Please design one steel lever of a pair of insulated pliers, 50,000 a year.

Datum: pivot centre on the joint face (z = 0). Jaws shut on x = 0; this jaw lies at −x, +y, its handle at +x, −y.

- Other half: turns 36° on a disc of 10.5 mm radius, 5.25 mm thick, behind z = 0. Its heel and neck shoulder lie 18° off the x axis. Its jaw has a cutting edge at y = 11.3 to 21.5, z = 3.85, a toothed hollow 1.7 mm deep to y = 33, and a flat to y = 43.
- Pivot pin: 7.02 mm tail, pressed in and upset flush at the front; its 8.47 mm shoulder seats on z = 0.
- Insulation, moulded on later: ends at y = −116.5, centred on x = 9, 20 and 15 at y = −24, −74 and −107, at least 12 mm wide and thick.

Loads: 580 N squeeze at y = −85, cutting 1.6 mm steel wire; 500 N pulling the insulation off. It must also cut 10 mm cable.

The lever has to be tough, with a hard edge. I forge it in 42CrMo4, harden it through to 47 HRC, then take edge and teeth to 56 HRC by induction. Nickel protects it.

The front disc is 5.25 mm thick. The recess behind it clears the other disc by 0.2 mm at the jaw and 0.5 mm at the neck. Heel and neck are cut at 18°, so they stop the swing at 36°.

The edge is a 65° wedge with a 0.08 mm land. A pocket 5 mm deep behind it gives half the room for a cable's cut end. The tip crests stand back 0.02 mm so that the edges meet first.

The 7 mm bore has a 90° countersink to 9.5 mm for the upset tail, and a 0.2 mm lead-in.

The shank follows the insulation's bow. At y = −28 it bears 580 × 57 = 33 N·m, about 350 MPa. Four barbs on each face hold the insulation against the pull.

The part in FreeCAD (millimetres):

```python
"""Fixed half."""

import math
import FreeCAD as App
import Part
from FreeCAD import Vector

SHOULDER = 18  # angle of the jaw's heel and of the neck's shoulder, which meet at twice this opening
FAR = 150  # beyond any piece
HEAD_T, TIP_T = 10.5, 6
DISC_R, NOTCH_R, TIP_R = 10.5, 1, 1
JAW_SEAM, NECK_SEAM = 0.2, 0.5  # between a disc and the other half's shoulders
JAW_W, TIP_W, NECK_X = 12, 2.5, 2.8
RIDGE_Y, CUTTER_Y, FLAT_Y, TIP_Y = 16.5, 21.5, 33, 43
FACE = HEAD_T / 2
HEEL_Y = JAW_W * math.tan(math.radians(SHOULDER))
NOSE = math.degrees(math.atan((HEAD_T - TIP_T) / 2 / (TIP_Y - CUTTER_Y)))
JAW_BACK = [(-TIP_W, TIP_Y), (-JAW_W, RIDGE_Y), (-JAW_W, HEEL_Y)]
NECK_BACK = [(JAW_W, -HEEL_Y), (JAW_W, -12), (17, -22)]  # the neck's milled sides run out inside the insulation
BEVEL, BEVEL_LINE = 45, [(-11.5, 2), (-8.5, CUTTER_Y), (0.5, 44)]  # where the outer bevel meets the plane of the face
HOLLOW, COARSE_N, COARSE_H = 1.7, 6, 0.7
FINE_N, FINE_H, FINE_LAND = 10, 0.3, 0.25
FINE_PITCH = (TIP_Y - FINE_LAND - FLAT_Y) / FINE_N
TIP_GAP = 0.02  # the ground crests stand back just so far that the cutting edges meet first
COARSE = [(-HOLLOW * (1 - (k / COARSE_N - 1) ** 2) - COARSE_H * (k % 2), CUTTER_Y + (FLAT_Y - CUTTER_Y) * k / 2 / COARSE_N) for k in range(2 * COARSE_N)]
FINE_TOOTH = [(0, 0), (0, FINE_LAND), (FINE_H, (FINE_PITCH + FINE_LAND) / 2)]
FINE = [(-TIP_GAP - depth, FLAT_Y + k * FINE_PITCH + along) for k in range(FINE_N + 1) for depth, along in FINE_TOOTH][:-1]
CUTTER_W = 2
FRONT_BEVEL, BACK_BEVEL, LAND = 35, 30, 0.08  # a wedge of 65 degrees
POCKET_W, POCKET_R, BLADE_W, ROOT_R = 5, 4, 4.5, 0.5
LIP_X = 3  # the shoulder that the pocket opens onto is cut off square here
ROOT = [(-0.1, 11.1), (0, 11.3)]  # run-out for the wheel at the root of the edge
EDGE_Z = FACE - CUTTER_W * math.tan(math.radians(FRONT_BEVEL))
BLADE_SLOPE = BLADE_W / math.cos(math.radians(BACK_BEVEL))
POCKET_Z = EDGE_Z - LAND - (BLADE_W - ROOT_R) * math.tan(math.radians(BACK_BEVEL))
TAIL_D = 7
SINK_D = 9.5
LEAD_IN = 0.2
FORGE_DRAFT = 6
SHANK = [(-1, 0, 14, 9.5), (-14, 1.4, 13.6, 7.5), (-28, 5.5, 14.6, 5.4), (-43, 10.3, 18.6, 4.9), (-59, 14.7, 22.1, 4.3), (-75, 15.8, 22.6, 3.6),
         (-91, 13.8, 20.4, 3), (-107, 11.5, 17.5, 2.5)]
SHANK_END = [SHANK[-1], (-110, 11.7, 16.5, 2), (-111.5, 12.7, 15, 1)]
BARBS = [(19, -76, 4.4), (18.2, -83, 4.1), (17.1, -90, 3.8), (16, -97, 3.4)]  # x, y, height: forged on both faces, they key the grip on
BARB_W, BARB_L, BARB_R = 5, 3.5, 1
ORIGIN, UP = Vector(0, 0, 0), Vector(0, 0, 1)


def polar(radius, angle):
    return radius * math.cos(math.radians(angle)), radius * math.sin(math.radians(angle))


def prism(points, along):
    return Part.Face(Part.makePolygon([*points, points[0]])).extrude(along)


def slab(points, bottom, top):
    """An upright prism over an outline in x and y."""
    return prism([Vector(x, y, bottom) for x, y in points], Vector(0, 0, top - bottom))


def handle(draft, rows, full=2):
    """A smooth bar through rounded sections whose sides lean in from the parting plane. The more full, the squarer."""
    sections = []
    for y, x0, x1, height in rows:
        top = height / (1 - 0.25 ** full)
        lean = top * math.tan(math.radians(draft))
        points = [(x0, 0)] + [(x0 + lean, top)] * full + [(x1 - lean, top)] * full + [(x1, 0)]
        upper, lower = Part.BezierCurve(), Part.BezierCurve()
        upper.setPoles([Vector(x, y, z) for x, z in points])
        lower.setPoles([Vector(x, y, -z) for x, z in reversed(points)])
        sections.append(Part.Wire([upper.toShape(), lower.toShape()]))
    return Part.makeLoft(sections, True, False, False, 8)


def facets():
    """The planes of the nose's taper and of the two outer bevels, on one face of the head."""
    lines = [((1, CUTTER_Y), (0, CUTTER_Y), NOSE), *((b, a, BEVEL) for a, b in zip(BEVEL_LINE, BEVEL_LINE[1:]))]
    return [
        App.Placement(
            Vector(a[0], a[1], FACE),
            App.Rotation(UP, math.degrees(math.atan2(b[1] - a[1], b[0] - a[0]))) * App.Rotation(Vector(1, 0, 0), angle),
        )
        for a, b, angle in lines
    ]


def upright(body):
    """The edges along z."""
    return [edge for edge in body.Edges if abs(edge.tangentAt(edge.FirstParameter).z) > 0.999]


def round_corners(body, radius, *corners):
    """Fillet the upright edges nearest to the corners."""
    for x, y in corners:
        corner = Vector(x, y, 0)
        nearest = min(upright(body), key=lambda edge: edge.CenterOfMass.distanceToPoint(corner))
        body = body.makeFillet(radius, [nearest])
    return body


def round_top(body, radius):
    """Fillet the edges of the topmost face."""
    top = max(body.Faces, key=lambda face: face.CenterOfMass.z)
    return body.makeFillet(radius, top.Edges)


# Where the heel and the neck's shoulder meet the joint's rim.
NOTCH_CORNERS = [polar(DISC_R, angle) for angle in (180 - SHOULDER, -SHOULDER)]


def forged_barb(height):
    """A slot-shaped stud with drafted sides and a rounded top."""
    foot = BARB_L / 2
    crest = foot - height * math.tan(math.radians(FORGE_DRAFT))
    reach = (BARB_W - BARB_L) / 2
    middle = prism(
        [Vector(-reach, -foot, 0), Vector(-reach, foot, 0), Vector(-reach, crest, height), Vector(-reach, -crest, height)],
        Vector(2 * reach, 0, 0),
    )
    end = Part.makeCone(foot, crest, height, ORIGIN, UP, 180).rotated(ORIGIN, UP, -90).translated(Vector(reach, 0, 0))
    body = middle.multiFuse([end, end.rotated(ORIGIN, UP, 180)]).removeSplitter()
    return round_top(body, BARB_R)


def forged_shank():
    """The bowed bar with its barbs."""
    body = handle(FORGE_DRAFT, SHANK).fuse(handle(FORGE_DRAFT, SHANK_END))
    for x, y, height in BARBS:
        barb = forged_barb(height)
        for side in (barb, barb.mirror(ORIGIN, UP)):
            body = body.fuse(side.translated(Vector(x, y, 0)))
    return body


def shank():
    """As forged, but for the faces and sides of its neck."""
    milled = slab([(NECK_X, -HEEL_Y), *NECK_BACK, (FAR, -FAR), (NECK_X, -FAR)], -FACE, FACE)
    return forged_shank().common(milled)


def half():
    """The half without its bore."""
    # The front bevel and the pocket run from the disc's rim into the first groove of the hollow.
    root, end = DISC_R, COARSE[1][1]
    pocket_l, pocket_y = end - root, (root + end) / 2

    # jaw, neck's shoulder and disc
    jaw = slab([(0, 0), *ROOT, *COARSE, *FINE, *JAW_BACK], -FACE, FACE)
    jaw = round_corners(jaw, TIP_R, JAW_BACK[0])
    shoulder = slab([(0, 0), NECK_BACK[0], (JAW_W, -2 * HEEL_Y)], -FACE, FACE)
    disc = Part.makeCylinder(DISC_R, HEAD_T, Vector(0, 0, -FACE))
    disc = disc.rotated(ORIGIN, UP, 120)  # hides the cylinder's seam in the jaw
    body = disc.fuse(jaw).fuse(shoulder).removeSplitter()
    body = round_corners(body, NOTCH_R, *NOTCH_CORNERS)
    body = round_corners(body, ROOT_R, (0, DISC_R))
    square = [Vector(-FAR, -FAR, 0), Vector(FAR, -FAR, 0), Vector(FAR, FAR, 0), Vector(-FAR, FAR, 0)]
    for facet in facets():
        waste = prism([facet.multVec(corner) for corner in square], facet.Rotation.multVec(Vector(0, 0, FAR)))
        body = body.cut(waste).cut(waste.mirror(ORIGIN, UP))
    body = body.fuse(shank()).removeSplitter()

    # recess for the other half's disc
    neck_r = DISC_R + NECK_SEAM
    wedge = slab([(0, 0), polar(FAR, -SHOULDER), polar(FAR, SHOULDER)], -FACE, 0)
    recess = (
        Part.makeCylinder(neck_r, FACE, Vector(0, 0, -FACE), UP, 180)
        .rotated(ORIGIN, UP, 180)
        .fuse(Part.makeCylinder(DISC_R + JAW_SEAM, FACE, Vector(0, 0, -FACE)))
        .fuse(wedge)
        .fuse(wedge.rotated(ORIGIN, UP, 180))
        .removeSplitter()
    )
    recess = round_corners(recess, NOTCH_R, *NOTCH_CORNERS)
    lip = Part.makeBox(2 * LIP_X, pocket_y, FACE, Vector(-LIP_X, 0, -FACE))
    body = body.cut(recess.fuse(lip).removeSplitter())

    # front bevel of the cutter
    front_bevel = prism(
        [Vector(0, root, EDGE_Z), Vector(0, root, FACE), Vector(-CUTTER_W, root, FACE)],
        Vector(0, pocket_l, 0),
    )
    # pocket
    pocket = Part.makeBox(2 * POCKET_W, pocket_l, HEAD_T, Vector(-POCKET_W, root, POCKET_Z - HEAD_T))
    pocket = pocket.makeFillet(POCKET_R, upright(pocket))
    # back bevel
    back_bevel = Part.makeBox(2 * BLADE_SLOPE, pocket_l, POCKET_W, Vector(-BLADE_SLOPE, -pocket_l / 2, -POCKET_W))
    back_bevel = back_bevel.makeFillet(POCKET_R, upright(back_bevel))
    back_bevel = (
        round_top(back_bevel, ROOT_R)
        .rotated(ORIGIN, Vector(0, 1, 0), -BACK_BEVEL)
        .translated(Vector(0, pocket_y, EDGE_Z - LAND))
    )
    return body.cut(front_bevel).cut(pocket).cut(back_bevel).removeSplitter()


# bore with its lead-in and countersink
tail_r, sink_r = TAIL_D / 2, SINK_D / 2
bore_profile = [
    (0, 0), (tail_r + LEAD_IN, 0), (tail_r, LEAD_IN),
    (tail_r, FACE - (sink_r - tail_r)), (sink_r, FACE), (0, FACE), (0, 0),
]
bore = Part.Face(Part.makePolygon([Vector(x, 0, z) for x, z in bore_profile])).revolve(ORIGIN, UP, 360)

result = half().cut(bore)
Part.show(result)
```
